- Hangs under a robot arm's upper link, turns with a vertical shaft, and carries the elbow and its two servos.
- Datum: where the turn axis meets the link's underside; x outward.
- Shaft flange: 56 across, lower face 9 down, four M4 on a 42 circle.
- Turn stop: a groove in the link, radii 29.4 to 37.6, 5 deep. Stall torque 32 Nm.
- Elbow axis: 42 out, 130 down, horizontal. Pins with 8 mm journals lie 14 to 21 either side of the middle. The forearm's cheeks start at 22 and sweep a radius of 34.
- Servos: 33.5 × 58.5 × 44. Their cords run 34 either side of the middle, 11 off the servo's face, each pulling 624 N at a stall.
- An angle sensor faces the left pin, 6 from the middle.
- A cable bundle 14.4 across passes behind.
- Damp. 40 a year.

Two servos back to back would need 88 of width, plus walls. I stagger them, one 40 and one 78 below the link, so each lies beside the other and the body is only 56 wide. Each sits in a close pocket behind a 5 mm wall, with its horn in a hole of that wall and its pulley outside in the cord's plane.

That gives deep pockets from both sides and a fork below, which powder-printed PA12 makes in one piece with no mould to buy.

The fork's cheeks run from 11 to 21 off the middle and end in a radius of 24. They hold 608 bearings, in seats bored in line afterwards. A stalled cord pulls outside its bearing, so the seat there takes 624 × 51.5 / 35 = 918 N, or 918 / (22 × 7) = 6 MPa.

On top, a pocket 8 deep centres the flange over four M4 inserts. Beside it stands the stop lug, 7 × 12 in section. A stall shears it with 32 / 0.0335 = 955 N, about 12 MPa. An eye of 15 at the back guides the cables.

The part in CadQuery (millimetres):

```python
"""Elbow block. The origin lies on the turn axis, 65 above the link's underside; z is up."""

import math
import cadquery as cq

SIDES = (1, -1)
LEAD_IN = 0.5  # chamfer at the mouth of seats and pockets
PLAY, TIGHT = 0.3, 0.08  # between printed pieces; of a press fit in reamed nylon
CLEAR = {2: 2.4, 2.2: 2.7, 2.5: 2.9, 2.9: 3.4, 3: 3.4, 4: 4.5, 4.2: 4.8, 5: 5.5, 6: 6.6, 8: 9}  # clearance holes
PILOT = {2.2: 1.7, 2.9: 2.3, 4.2: 3.3}  # for thread-forming screws


def polar(radius, angle):
    return radius * math.cos(math.radians(angle)), radius * math.sin(math.radians(angle))


def slab(corners, half):
    """Extrudes corners (x, z) to half on either side of y = 0."""
    return cq.Workplane("XZ", origin=(0, half, 0)).polyline(corners).close().extrude(2 * half)


def round_corners(body, radius, corners):
    """Fillets the edges along y that stand at corners (x, z)."""

    def chosen(edge):
        c = edge.Center()
        return any(math.hypot(c.x - u, c.z - v) < 0.01 for u, v in corners)

    return body.edges("|Y").filter(chosen).fillet(radius)


def rod(d, start, end, x=0):
    """An upright cylinder with both ends chamfered."""
    return (
        cq.Workplane("XY", origin=(x, 0, start))
        .circle(d / 2)
        .extrude(end - start)
        .faces("|Z")
        .edges()
        .chamfer(1)
    )


def bore(plane, *steps):
    """The tool for a stepped hole with a lead-in, (diameter, depth) by (diameter, depth), against the plane's normal."""
    r = steps[0][0] / 2
    profile, top = [(0, 0), (r + LEAD_IN, 0)], -LEAD_IN
    for d, depth in steps:
        profile += [(d / 2, top), (d / 2, -depth)]
        top = -depth
    profile.append((0, top))
    tool = cq.Workplane("XZ").polyline(profile).close().revolve(360, (0, 0, 0), (0, 1, 0))
    return cq.Workplane(obj=tool.val().moved(plane.location))


BEARING_608 = {"outside": 22, "width": 7}
INSERTS = {3: (4, 6), 4: (5, 8), 5: (6, 6)}  # heat-set: hole and length, by thread


def insert_hole(d, spare=2):
    return INSERTS[d][0], INSERTS[d][1] + spare


# XM540 bus servo; ears: those of its tapped holes that are used here
BIG = {"width": 33.5, "nose": 13.75, "tail": 44.75, "horn": 26, "ears": [(13.5, -10.5), (-13.5, -42.5)]}
SERVO_WALL, SERVO_GRIP = 5, 2.3  # the wall that a servo hangs on, and what is left of it under a screw head
GROOVE_AT = 11  # from a servo's face to its tendon
TURN_STOP = (30, 37, 10)
STOP_DEPTH = 5
SHAFT_SPAN = 114  # over both bearings
SHAFT_COLLAR = 13
FLANGE_D = 56
FLANGE_T = 4
FLANGE_SINK = 8  # the flange and its screw heads lie in a pocket of this block
LINK_FACE = SHAFT_COLLAR + FLANGE_T - FLANGE_SINK
FLANGE_SCREWS = [polar(21, a) for a in (45, 135, 225, 315)]
ELBOW = (42, -195)  # from the turn axis, out and down
EYE, EYE_D = (-55, -140), 15
ELBOW_MOTORS = {1: (28, -105), -1: (-28, -143)}  # left, right
FORK = (11, 21)
FORK_R, TENDON_Y = 24, 34
BLOCK_HALF = TENDON_Y - GROOVE_AT + SERVO_WALL
ENCODER_RISE = 5
ENCODER_BOARD = (-25, 9, -11, 11)
ENCODER_HOLES = [(-20, 7), (-20, -7)]
CAP_WALL = 2.3
ELBOW_ENCODER = cq.Plane(
    origin=(ELBOW[0], FORK[0] - ENCODER_RISE, ELBOW[1]), xDir=(1, 0, -1), normal=(0, -1, 0)
)


def servo_seat(body, side, x, z, servo):
    """The pocket that keys a servo, the hole for its horn, and sunk holes for its screws."""
    depth = 2 * BLOCK_HALF - SERVO_WALL
    width = servo["width"] + 2 * PLAY
    length = servo["nose"] + servo["tail"] + 2 * PLAY
    middle = (servo["tail"] - servo["nose"]) / 2

    mouth = cq.Workplane(cq.Plane(origin=(x, -side * BLOCK_HALF, z), xDir=(0, 0, 1), normal=(0, -side, 0)))
    pocket = mouth.center(0, middle).rect(width, length).extrude(-depth)
    lead = (
        mouth.workplane(offset=-LEAD_IN)
        .center(0, middle)
        .rect(width, length)
        .workplane(offset=LEAD_IN)
        .rect(width + 2 * LEAD_IN, length + 2 * LEAD_IN)
        .loft()
    )
    body = body.cut(pocket).cut(lead)

    wall = cq.Workplane(cq.Plane(origin=(x, side * BLOCK_HALF, z), xDir=(0, 0, 1), normal=(0, side, 0)))
    return (
        body.copyWorkplane(wall)
        .pushPoints([(0, 0)])
        .hole(servo["horn"] + 1, SERVO_WALL)
        .pushPoints(servo["ears"])
        .cboreHole(CLEAR[2.5], 5.2, SERVO_WALL - SERVO_GRIP, SERVO_WALL)
    )


def flange_seat(body, level):
    """The pilot of a joint shaft's flange, with holes for four heat-set inserts."""
    body = body.cut(bore(cq.Plane.XY((0, 0, level)), (FLANGE_D + PLAY, FLANGE_SINK)))
    floor = cq.Workplane("XY", origin=(0, 0, level - FLANGE_SINK))
    return body.copyWorkplane(floor).pushPoints(FLANGE_SCREWS).hole(*insert_hole(4))


def stop_lug(level, lug):
    """It stands on the level, and reaches over a gap of 1 into its track."""
    r0, r1, half = lug
    return (
        cq.Workplane("XY", origin=(0, 0, level - 1))
        .moveTo(*polar(r0, -half))
        .lineTo(*polar(r1, -half))
        .threePointArc((r1, 0), polar(r1, half))
        .lineTo(*polar(r0, half))
        .threePointArc((r0, 0), polar(r0, -half))
        .close()
        .extrude(STOP_DEPTH + 1.5)
    )


def fork_cheek(x, z, root):
    """The side of an inner fork: a round end about the axis, joined to the corners at its root."""
    angles = []
    for (u, v), s in zip((root[-1], root[0]), SIDES):
        reach = math.acos(FORK_R / math.hypot(u - x, v - z))
        angles.append(math.degrees(math.atan2(v - z, u - x) + s * reach))
    start, middle, end = [
        (x + du, z + dv)
        for du, dv in (polar(FORK_R, a) for a in (angles[0], sum(angles) / 2 + 180, angles[1]))
    ]
    return (
        cq.Workplane("XZ", origin=(0, FORK[1], 0))
        .polyline([*root, start])
        .threePointArc(middle, end)
        .close()
        .extrude(2 * FORK[1])
    )


def fork_seats(body, x, z, encoder):
    """A 608 from outside in each inner cheek; a driver reaches the encoder's screws through the right one."""
    x0, x1, y0, y1 = ENCODER_BOARD
    grow = CAP_WALL + 0.4
    pad = (
        cq.Workplane(encoder)
        .center((x0 + x1) / 2, (y0 + y1) / 2)
        .rect(x1 - x0 + 2 * grow, y1 - y0 + 2 * grow)
        .extrude(-(ENCODER_RISE + 1))
        .edges("|Y")
        .fillet(3)
    )
    body = body.union(pad)
    for s in SIDES:
        face = cq.Plane(origin=(x, s * FORK[1], z), xDir=(1, 0, 0), normal=(0, s, 0))
        seat = (BEARING_608["outside"] - TIGHT, BEARING_608["width"])
        body = body.cut(bore(face, seat, (18, FORK[1] - FORK[0])))
    body = (
        body.copyWorkplane(cq.Workplane(encoder))
        .pushPoints([(0, 0)])
        .hole(14, ENCODER_RISE + 1)
        .pushPoints(ENCODER_HOLES)
        .hole(PILOT[2.2], 7.5)
    )
    driver = (
        cq.Workplane(encoder)
        .workplane(offset=2 * FORK[0] - ENCODER_RISE)
        .pushPoints(ENCODER_HOLES)
        .circle(7 / 2)
        .extrude(FORK[1] - FORK[0])
    )
    return body.cut(driver)


top = -SHAFT_SPAN / 2 - LINK_FACE

part = slab(
    [(-24, -77), (46, -77), (46, -126), (21, -150), (21, -164), (-46, -164), (-46, -122), (-24, -122)],
    BLOCK_HALF,
)
part = round_corners(part, 3, [(21, -164), (-24, -122)])
part = round_corners(part, 4, [(46, -126), (21, -150)])
part = round_corners(part, 6, [(-46, -164), (-46, -122)])
part = part.faces("|Y").edges().chamfer(1)

part = part.union(rod(76, -77.5, top))
part = part.union(fork_cheek(*ELBOW, [(43, -127), (-28, -160)]))
part = part.cut(
    slab([(-50, -164), (21, -164), (21, -150), (46, -126), (80, -126), (80, -230), (-50, -230)], FORK[0])
)
for side, (x, z) in ELBOW_MOTORS.items():
    part = servo_seat(part, side, x, z, BIG)
part = flange_seat(part, top)
part = part.union(stop_lug(top, TURN_STOP))

# an eye that holds the cables
part = part.union(rod(EYE_D + 6, EYE[1] - 5, EYE[1] + 5, EYE[0]))
part = part.union(cq.Workplane("XY", origin=((EYE[0] - 45) / 2, 0, EYE[1])).box(-45 - EYE[0], 10, 10))
part = part.cut(cq.Workplane("XY", origin=(EYE[0], 0, EYE[1] - 5)).circle(EYE_D / 2).extrude(10))

part = fork_seats(part, *ELBOW, ELBOW_ENCODER)

result = part
```
